- Caps each end of a square steel tube and anchors the swinging arms of a massage chair's face rest.
- Datum: the tube's end face. The tube is 20 mm square with 3 mm corner radii, plus 0.07 mm of paint a side. The part may cover 13 mm of it.
- It must sit on the tube without play.
- The next arm has a ring of 48 radial teeth, 18 to 25 mm across and 0.7 mm deep. Its pitch plane is 5.2 mm outside the datum.
- A 6 mm rod passes through the centre and presses everything toward the tube with about 2 kN.
- A coil spring round the rod, 8.5 mm across, pushes the arm away when unlocked. It needs 3.2 mm of depth behind the pitch plane.
- Torque: 18 N m.
- 4,000 a year.

Teeth, socket and spring pocket in one piece call for injection moulding, here in PA6-GF30, which is stiff enough for the teeth.

A moulded socket can't match a painted tube exactly. So its mouth is 0.8 mm wider than the bare tube, and eight ribs do the gripping. Across them it measures 19.9 mm at the floor, so they crush a little on the tube. They taper and start 1.3 mm inside the mouth, which lets the tube enter.

The outside is 31 mm across, leaving 2 mm of wall at the socket's corners. The tube's end bears on the floor: 2 kN on about 105 mm² is 19 MPa.

A 25 mm boss carries the 48 teeth round an 18 mm pocket for the spring. The 6.3 mm bore has a cone on the inside that leads the rod in. The outer wall has 1° of draft.

The model, in FreeCAD:

```python
"""Hub. A cap pressed on the square cross tube, which eight crush ribs grip; z = 0 is its mouth."""

import math

import FreeCAD as App
import Part
from FreeCAD import Vector

SMALL_TUBE_SIZE, SMALL_TUBE_RADIUS = 20, 3
HUB_D = 31
HUB_LONG = 17
HUB_WALL = 4
HUB_BOSS = 1.2
HUB_PLAY = 0.8
RIB_D, RIB_AT, RIB_DRAFT, RIB_TIGHT, LEAD_IN = 3, 5, 0.5, 0.09, 1.3  # the tube's powder coat makes the ribs 0.14 tighter
DISC_D = 25
ARM_D = 28
DRAFT = 1
TEETH = 48
TOOTH_HIGH = 0.9
POCKET_D = 18
POCKET = 3.2
ROD_BORE = 6.3
TOOTH_STEP = 360 / TEETH


def toothed(body, *faces):
    """Adds Hirth teeth round a spring's pocket; a face is the place of its pitch plane, and the height of its boss."""
    rise, half = TOOTH_HIGH / DISC_D, math.radians(TOOTH_STEP / 2)
    sections = []
    for r in (POCKET_D / 3, ARM_D / 2):
        bottom = Vector(r, 0, -rise * r)
        left = Vector(r, 2 * half * r, 3 * rise * r)
        right = Vector(r, -2 * half * r, 3 * rise * r)
        sections.append(Part.makePolygon([bottom, left, right, bottom]))
    groove = Part.makeLoft(sections, True)
    for place, boss in faces:
        disc = Part.makeCylinder(DISC_D / 2, boss + 0.4 * TOOTH_HIGH, Vector(0, 0, -boss))
        pocket = Part.makeCylinder(POCKET_D / 2, 2 * POCKET, Vector(0, 0, -POCKET))
        body = body.fuse(disc.transformed(place.Matrix)).cut(pocket.transformed(place.Matrix))
        grooves = [
            groove.rotated(Vector(0, 0, 0), Vector(0, 0, 1), i * TOOTH_STEP).transformed(place.Matrix)
            for i in range(TEETH)
        ]
        body = body.cut(grooves)
    return body.cut(Part.makeCylinder(ROD_BORE / 2, HUB_LONG))


floor, rib_y = HUB_LONG - HUB_WALL, (SMALL_TUBE_SIZE - RIB_TIGHT + RIB_D) / 2

hub = Part.makeCone(HUB_D / 2, HUB_D / 2 - HUB_LONG * math.tan(math.radians(DRAFT)), HUB_LONG)
top_edge = max(hub.Edges, key=lambda edge: edge.CenterOfMass.z)
hub = hub.makeFillet(1.5, [top_edge])

# The corner radius shrinks with the draft, about fixed corner centres
c = (SMALL_TUBE_SIZE + HUB_PLAY) / 2 - SMALL_TUBE_RADIUS
core = Part.Face(Part.makePolygon([
    Vector(-c, -c, 0), Vector(c, -c, 0), Vector(c, c, 0), Vector(-c, c, 0), Vector(-c, -c, 0),
]))
mouth = core.makeOffset2D(SMALL_TUBE_RADIUS).Wires[0]
mouth_end = core.makeOffset2D(SMALL_TUBE_RADIUS - floor * math.tan(math.radians(0.6))).Wires[0]
mouth_end.translate(Vector(0, 0, floor))
hub = hub.cut(Part.makeLoft([mouth, mouth_end], True, True))

rib_long = floor - LEAD_IN
rib = Part.makeCone(RIB_D / 2 - rib_long * math.tan(math.radians(RIB_DRAFT)), RIB_D / 2, rib_long)
ribs = []
for side in range(4):
    for x in (-RIB_AT, RIB_AT):
        ribs.append(
            rib.translated(Vector(x, rib_y, LEAD_IN)).rotated(Vector(0, 0, 0), Vector(0, 0, 1), 90 * side)
        )
hub = hub.multiFuse(ribs)

lead = Part.makeCone(ROD_BORE / 2 + LEAD_IN, ROD_BORE / 2, LEAD_IN, Vector(0, 0, floor))
hub = hub.cut(lead)  # leads the rod in

result = toothed(hub, (App.Placement(Vector(0, 0, HUB_LONG + HUB_BOSS), App.Rotation()), HUB_BOSS))
Part.show(result)
```
